The last gear of a small solar car turns its 2 mm rear axle, 2.5 times slower than a 16-tooth gear of module 0.5 and 20 degrees on a parallel shaft 14 mm away. Measured leftward from the car's middle, that small gear's teeth run from 2.5 to 7 mm, a 21 mm gear beside it fills 7 to 9 mm, and a body wall begins at 10.1 mm, which should back this gear while the axle is pressed through and otherwise leave it 0.5 mm of float. The roof is 11.1 mm above the axle. Stall gives 4.4 mN m; the mesh must run freely, since little torque is to spare. Annual need: 2,000.

The ratio fixes 40 teeth, 21 mm over the tips, which clears the roof by 0.6 mm. At stall the teeth carry 4.4 / 10 = 0.44 N, so a 2 mm face in moulded acetal is ample. It sits at 3.8 to 5.8 mm, with more than 1 mm of the small gear's teeth to each side. The teeth are thinned by 0.1 mm for backlash, because a tight mesh would eat the torque.

A hub carries on to 9.6 mm, 5.8 mm overall, so the wall can take the thrust of pressing and the float remains in use. It is 4.5 mm across, since the neighbouring gear comes within 3.5 mm of the axle's centre.

The bore is 1.92 mm for a press fit, with lead-ins. A recess 0.7 mm deep and 16 mm across thins the disc between hub and rim.

CAD program (CadQuery, mm):

```python
"""Axle gear. z = 0 is its recessed face, 3.8 mm left of the car's middle, and +z points left."""

from math import acos, cos, pi, radians, sin, tan
import cadquery as cq

WALL = 0.9
NECK_HALF = 11
SHAFT_D = 2
PRESS = 0.08
LEAD_IN = 0.3
END_FLOAT = 0.5
DRAFT = 1
MODULE, PRESSURE_ANGLE, DEDENDUM = 0.5, 20, 1.4
GEAR_THINNING = 0.1
GEAR_TEETH = 40
GEAR_FACE = 2
GEAR_HUB_D = 4.5
GEAR_RECESS, GEAR_RECESS_D = 0.7, 16
AXLE_GEAR_Y = 5.8
HUB_Y = NECK_HALF - WALL - END_FLOAT  # the hub's left end, short of the body wall by the float; the wall, laid on an anvil, stops it while the axle is pressed in
AXLE_GEAR_LENGTH = HUB_Y - AXLE_GEAR_Y + GEAR_FACE


def gear_section(teeth, shift=0, addendum=1, thinning=GEAR_THINNING):
    """Involute teeth, the first on +x."""
    angle, pitch_r = radians(PRESSURE_ANGLE), MODULE * teeth / 2
    base_r, tip_r, root_r = pitch_r * cos(angle), pitch_r + MODULE * (addendum + shift), pitch_r + MODULE * (shift - DEDENDUM)
    thickness = MODULE * (pi / 2 + 2 * shift * tan(angle)) - thinning

    def flank(r, side, turn=0):
        roll = acos(min(base_r / r, 1))
        a = turn + side * (thickness / 2 / pitch_r + tan(angle) - angle - tan(roll) + roll)
        return r * cos(a), r * sin(a)

    foot_r = max(base_r, root_r)
    radii = [foot_r + (tip_r - foot_r) * (k / 5) ** 1.5 for k in range(6)]
    section = cq.Workplane("XY").moveTo(*flank(root_r, -1))
    for k in range(teeth):
        turn = 2 * pi * k / teeth
        gap = turn + pi / teeth
        if foot_r > root_r:
            section = section.lineTo(*flank(foot_r, -1, turn))
        section = (
            section.spline([flank(r, -1, turn) for r in radii[1:]], includeCurrent=True)
            .threePointArc((tip_r * cos(turn), tip_r * sin(turn)), flank(tip_r, 1, turn))
            .spline([flank(r, 1, turn) for r in radii[-2::-1]], includeCurrent=True)
        )
        if foot_r > root_r:
            section = section.lineTo(*flank(root_r, 1, turn))
        section = section.threePointArc(
            (root_r * cos(gap), root_r * sin(gap)), flank(root_r, -1, turn + 2 * pi / teeth)
        )
    return section.close()


def press_bore(shaft_d, length, press=PRESS):
    """A press bore along z, with a lead-in at each end."""
    r = (shaft_d - press) / 2
    return (
        cq.Workplane("XZ")
        .polyline([(0, 0), (r + LEAD_IN, 0), (r, LEAD_IN), (r, length - LEAD_IN), (r + LEAD_IN, length), (0, length)])
        .close()
        .revolve(360, (0, 0), (0, 1))
    )


def gear_recess(face=0):
    """The recess between hub and rim."""
    return (
        cq.Workplane("XY", origin=(0, 0, face))
        .circle(GEAR_RECESS_D / 2)
        .circle(GEAR_HUB_D / 2)
        .extrude(GEAR_RECESS)
        .faces(">Z")
        .edges()
        .fillet(GEAR_RECESS / 2)
    )


hub = (
    cq.Workplane("XY", origin=(0, 0, GEAR_FACE))
    .circle(GEAR_HUB_D / 2)
    .extrude(AXLE_GEAR_LENGTH - GEAR_FACE, taper=DRAFT)
)

result = (
    gear_section(GEAR_TEETH)
    .extrude(GEAR_FACE)
    .union(hub)
    .cut(gear_recess())
    .cut(press_bore(SHAFT_D, AXLE_GEAR_LENGTH))
)
```
